Design the part that holds a plug-in relay's fourteen blades. x and y run from the body's centre, z inward from the socket's face. Blades, 2.6 x 0.5, stand at x ±2.2 and ±6.6 in rows at y −9.9, −5.8 and 0.5, and at x ±6.6, y 6.85; from z 2.8 to 6.0 they are 3.0 wide. The cover, 19 x 25 inside and 1 thick, lands at z 2.1; its side windows, 4 x 3, are centred on y ±6, z 4.9. A notch 4.5 wide in the middle of its front wall, at −y, runs up to z 4.6 and takes a key. The magnet's 7.4 wide foot lies on z 6.4, with an M2.5 screw at y 7 and round 1.5 notches at x ±3.7, y 5.9. A flag's 0.8 pins turn at x ±7.9 to ±9.1, y −11.1, z 7.2. A shield's 0.65 tenons enter from the front at x ±4.4, y −5, z 8.5 to 10.1; its partitions, 0.8 thick at x 0 and ±4.4, run from y −11.3 to −5 and end at z 7.9, as does its front wall, 9.6 wide, from y −12.2 to −11.3. Expect 250 V AC and 55 °C. Two million a year.

Live blades and warm air call for a stiff, flame-retardant plastic: PBT-GF30 V0 of a grade with a CTI of 600, injection moulded. Each blade enters from inside. Pockets 2.94 mm wide grip its 3.0 mm edges over 3.2 mm, while its faces are relieved. Outside, ribs 0.8 mm high lengthen the surface path between blades of the first two rows from 1.8 to about 3 mm. The third row has no ribs: its blades keep 1.8 mm, short of the 2.5 mm that 250 V needs on a common PBT-GF30 V0 at pollution degree 2. Hence the grade with a CTI of 600, for which 1.25 mm is enough; it's usually a halogen-free one, and a common grade can't take its place.

The screw head sinks into a 6 mm well with 2.4 mm of plastic under it. Two 1.46 mm keys and a pair of ribs locate the magnet's foot. Four barbs reach up to 0.4 mm behind the cover's wall; the flange is notched beside each, so the mould can form them without slides. The flag's pins drop into open cradles with 0.1 mm of play. The shield's sockets are 0.06 mm narrower than its tenons, for a press fit, and face forward, which takes one slide. Pockets between the blade rows core out the thick floor.

CAD program (CadQuery, mm):

```python
"""Base, moulded in PBT-GF30 V0 with a CTI of 600.

The socket's face lies at z 42.8 and the blades point to +z: the brief's z is 42.8 minus the program's.
"""

import math

import cadquery as cq

WIDTH, DEPTH, CORNER, WALL, DRAFT, PLAY = 21, 27, 0.8, 1, 0.5, 0.1
DECK_Z = 36.4
FLANGE_Z = 40.7
FLOOR_Z = 42
RIM_Z = 42.8
SIDES = (-1, 1)
GRIP = 0.06
PIN_W = 2.6
PIN_T = 0.5
PITCH = 4.4
NC_Y = -9.9
NO_Y = NC_Y + 4.1
COMMON_Y = NO_Y + 6.3
COIL_Y = COMMON_Y + 6.35
POLES = [(k - 1.5) * PITCH for k in range(4)]
BETWEEN = [-PITCH, 0, PITCH]
POSTS = [(x, y) for y in (NC_Y, NO_Y) for x in POLES]
TAGS = [(x, COMMON_Y) for x in POLES] + [(x, COIL_Y) for x in POLES[::3]]
SEAT_Z = 40
POST_W = 3
BODY_X, BODY_Y = WIDTH / 2 - WALL - PLAY, DEPTH / 2 - WALL - PLAY
RIM_X, NOTCH_L, KEY_W, KEY_Z = 8.3, 6.4, 4.3, 38.3
CATCH_Y, CATCH_L, CATCH_H, BARB, BARB_LAND = 6, 4, 3, 0.5, 1.1
SCREW_D = 2.5
SCREW_Y = 7
WELL_D = 6
WELL_Z = 38.8
LEDGE_Y, LEDGE_Z = -11.3, 34.9
SHIELD_T = 0.8
SHIELD_BACK = -5
TENON_T, TENON_L, TENON_Z, SOCKET_W = 0.65, 1.5, (32.7, 34.3), 2.4
YOKE_Y = 10.7
FOOT_W = 7.4
FOOT_Y = 3.6
FOOT_KEYS, FOOT_KEY_D = [(s * FOOT_W / 2, 5.9) for s in SIDES], 1.5
FLAG_Y = -11.1
FLAG_Z = 35.6
LEG_X = (6.4, 7.9)
PIVOT_D = 0.8
CRADLE_X, CRADLE_W, CRADLE_Z = (8.35, 9.3), 2.5, 34.5


def about(middle, size):
    return middle - size / 2, middle + size / 2


def slab(xs, ys, zs, r=0, taper=0):
    """A rectangle with corners r, extruded from the first height to the second."""
    width, depth, height = abs(xs[1] - xs[0]), abs(ys[1] - ys[0]), abs(zs[1] - zs[0])
    inset = height * math.tan(math.radians(taper))
    # the wedge narrows along its local y, which points from the first height to the second
    plane = cq.Plane((sum(xs) / 2, sum(ys) / 2, zs[0]), (1, 0, 0), (0, -1 if zs[1] > zs[0] else 1, 0))
    block = cq.Workplane(plane).wedge(
        width, height, depth, inset, inset, width - inset, depth - inset, centered=(True, False, True)
    )
    return block.edges("not #Z").fillet(r) if r else block


notches = (
    cq.Workplane(origin=(0, 0, FLANGE_Z))
    .rarray(WIDTH, 2 * CATCH_Y, 2, 2)
    .rect(WIDTH - 2 * BODY_X, NOTCH_L)
    .extrude(RIM_Z - FLANGE_Z)
)
base = (
    cq.Workplane(origin=(0, 0, FLANGE_Z))
    .rect(WIDTH, DEPTH)
    .extrude(RIM_Z - FLANGE_Z)
    .cut(notches)
    .edges("|Z")
    .filter(lambda e: abs(e.Center().x) > BODY_X + PLAY)
    .fillet(CORNER)
    .cut(slab((-RIM_X, RIM_X), about(0, DEPTH), (FLOOR_Z, RIM_Z)))
)
for y in (-CATCH_Y, CATCH_Y):
    base = base.cut(slab(about(0, WIDTH), about(y, NOTCH_L), (FLOOR_Z, RIM_Z)))
base = (
    base.edges("|Y")
    .filter(lambda e: abs(e.Center().z - FLOOR_Z) < 1e-4 and abs(e.Center().x) > RIM_X + PLAY)
    .chamfer(0.4)
)
base = base.union(slab(about(0, 6.2), (11.8, 13), (FLOOR_Z, RIM_Z)))
for x in BETWEEN:  # creepage ribs
    base = base.union(slab(about(x, 0.8), (-11.3, -4.5), (FLOOR_Z, RIM_Z), r=0.35).edges(">Z").fillet(0.3))
base = (
    base.union(slab((-BODY_X, BODY_X), (-BODY_Y, BODY_Y), (FLANGE_Z, DECK_Z), 0.5, DRAFT))
    .union(slab(about(0, KEY_W), (-DEPTH / 2, -BODY_Y + WALL), (FLANGE_Z, KEY_Z)))
    .union(slab((-LEG_X[0] + PLAY, LEG_X[0] - PLAY), (LEDGE_Y - SHIELD_T, LEDGE_Y), (DECK_Z, LEDGE_Z)))
)
for s in SIDES:
    for y in (-CATCH_Y, CATCH_Y):  # barbs for the cover
        inner, tip, catch = s * (BODY_X - PLAY), s * (BODY_X + BARB), DECK_Z + CATCH_H - PLAY
        span = about(y, CATCH_L - 0.4)
        base = base.union(
            cq.Workplane("XZ", origin=(0, span[0], 0))
            .polyline([(inner, DECK_Z), (tip, catch - BARB_LAND), (tip, catch), (inner, catch)])
            .close()
            .extrude(span[0] - span[1])
        )
    for ys in ((FOOT_Y, COIL_Y - 1.3), (COIL_Y + 1.3, 11.3)):  # coring
        base = base.cut(slab((s * 4.9, s * 8.4), ys, (DECK_Z, SEAT_Z), 0.4, DRAFT))
    # ribs that square the yoke's foot
    base = base.union(
        slab((s * (FOOT_W + PLAY) / 2, s * 4.8), (FOOT_Y + 0.4, YOKE_Y), (DECK_Z, DECK_Z - 1.2), taper=DRAFT)
    )
    # sockets for the shield
    socket_y = (SHIELD_BACK, SHIELD_BACK + TENON_L)
    base = base.union(slab(about(s * PITCH, SOCKET_W), socket_y, (DECK_Z, TENON_Z[0] - 0.8), taper=DRAFT))
    base = base.cut(slab(about(s * PITCH, TENON_T - GRIP), socket_y, (TENON_Z[0] + GRIP, TENON_Z[1])))
# keys that hold the magnet to the contacts
base = base.union(
    cq.Workplane(origin=(0, 0, DECK_Z)).pushPoints(FOOT_KEYS).circle((FOOT_KEY_D - 0.04) / 2).extrude(-1.2)
)
for x in BETWEEN:  # ribs that the shield's partitions stand on
    base = base.union(slab(about(x, SHIELD_T), (LEDGE_Y, SHIELD_BACK + PLAY), (DECK_Z, LEDGE_Z)))
for xs in ([s * x for x in CRADLE_X] for s in SIDES):  # the flag's pins drop in from inside
    pivot = (
        cq.Workplane("YZ", origin=(xs[0], 0, 0))
        .moveTo(FLAG_Y, FLAG_Z)
        .circle((PIVOT_D + PLAY) / 2)
        .extrude(xs[1] - xs[0])
    )
    base = (
        base.union(slab(xs, about(FLAG_Y, CRADLE_W), (DECK_Z, CRADLE_Z)))
        .cut(pivot)
        .cut(slab(xs, about(FLAG_Y, PIVOT_D + PLAY), (FLAG_Z, CRADLE_Z)))
    )
for x in POLES:  # coring
    for ys in ((-2.9, COMMON_Y - 1.3), (COMMON_Y + 1.3, FOOT_Y - 0.8)):
        base = base.cut(slab(about(x, POST_W + 0.4), ys, (DECK_Z, SEAT_Z), 0.4, DRAFT))
for x, y in POSTS + TAGS:  # each blade enters by a funnel, and its edges are gripped down to its shoulders
    base = (
        base.cut(slab(about(x, POST_W + 0.4), about(y, PIN_T + 0.4), (DECK_Z, DECK_Z + 0.35), taper=30))
        .cut(slab(about(x, POST_W - 1), about(y, 1), (DECK_Z, SEAT_Z), 0, DRAFT))
        .cut(slab(about(x, POST_W - GRIP), about(y, PIN_T), (DECK_Z, SEAT_Z)))
        .cut(slab(about(x, PIN_W), about(y, PIN_T), (SEAT_Z, FLOOR_Z)))
    )
well_depth = FLOOR_Z - WELL_Z
well = cq.Solid.makeCone(
    WELL_D / 2,
    WELL_D / 2 - well_depth * math.tan(math.radians(1)),
    well_depth,
    cq.Vector(0, SCREW_Y, FLOOR_Z),
    cq.Vector(0, 0, -1),
)
screw_hole = (
    cq.Workplane(origin=(0, SCREW_Y, DECK_Z)).circle((SCREW_D + 0.2) / 2).extrude(WELL_Z - DECK_Z)
)
base = base.cut(cq.Workplane(obj=well)).cut(screw_hole)

result = base
```
